Six converters in a vehicle's power cabinet share a 700 V DC link, and each pole needs one rigid conductor across all of them. 60 a year.

Each converter has a terminal post for this pole: 36 mm in diameter, flat on top, with an M10 thread. The posts stand in a straight line, 290 mm apart, all at one height. The other pole's line runs parallel, 100 mm away. Continuous current is up to 300 A. Someone may have the door open for service, so whatever isn't a joint has to be safe against touch and a dropped tool. Over each joint goes an insulating cap, 36 mm across its foot, which covers the screw's head and the bare copper round it. The cabinet is fan-cooled, with some salt in the air, and it shakes with the vehicle.

At 300 A a section of 40 × 8 mm carries 0.94 A/mm², and 1.3 A/mm² beside a bolt hole. Over 1,450 mm copper has about 0.08 mΩ, so the loss is 300² × 0.00008 = 7 W, which the bar sheds without help. Aluminium would need more section for the same loss, and its joints are harder to keep good in salty air.

The bar is flat, because all the posts are level; the laser cuts outline and holes in one pass. Six 11 mm holes, 290 mm apart, take M10 screws. It runs 20 mm past the outer holes, 1,490 mm in all, with 5 mm corner radii so that the coating doesn't thin out at a point. With 40 mm bars, 60 mm remain between the poles.

The whole bar is tinned against corrosion. Epoxy powder then insulates it, with the joint faces masked so that the screws clamp metal on metal. On top, the bare spot round each hole is at most 30 mm across, so that the cap laps 3 mm over the coating all round.

The outline's edges on both faces are rounded to a 1 mm radius after the laser's cut, before the bar is tinned. Powder draws back from a sharp edge as it cures, which would leave the insulation too thin to trust at 700 V. Between the rounded edges 38 mm stay flat, enough for the 36 mm posts and caps.

The model, in CadQuery:

```python
"""Bus bar."""

import cadquery as cq

BAY_X = [-410 + 290 * k for k in range(6)]
BUS_W = 40
BUS_T = 8
BUS_EDGE_R = 1  # powder draws back from a sharp edge
CLEAR = {3: 3.4, 5: 5.5, 6: 6.6, 8: 9, 10: 11, 12: 13.5, 16: 17.5, 20: 22, 24: 26}
BUS_X, BUS_END = (BAY_X[0] + BAY_X[-1]) / 2, 20

bar = (
    cq.Workplane("XY")
    .box(BAY_X[-1] - BAY_X[0] + 2 * BUS_END, BUS_W, BUS_T, centered=(True, True, False))
    .edges("|Z")
    .fillet(5)
    .faces("<Z or >Z")
    .edges()
    .fillet(BUS_EDGE_R)  # the outline's edges, not the holes'
    .faces(">Z")
    .workplane(origin=(0, 0, BUS_T))
    .pushPoints([(x - BUS_X, 0) for x in BAY_X])
    .hole(CLEAR[10])
)

result = bar
```
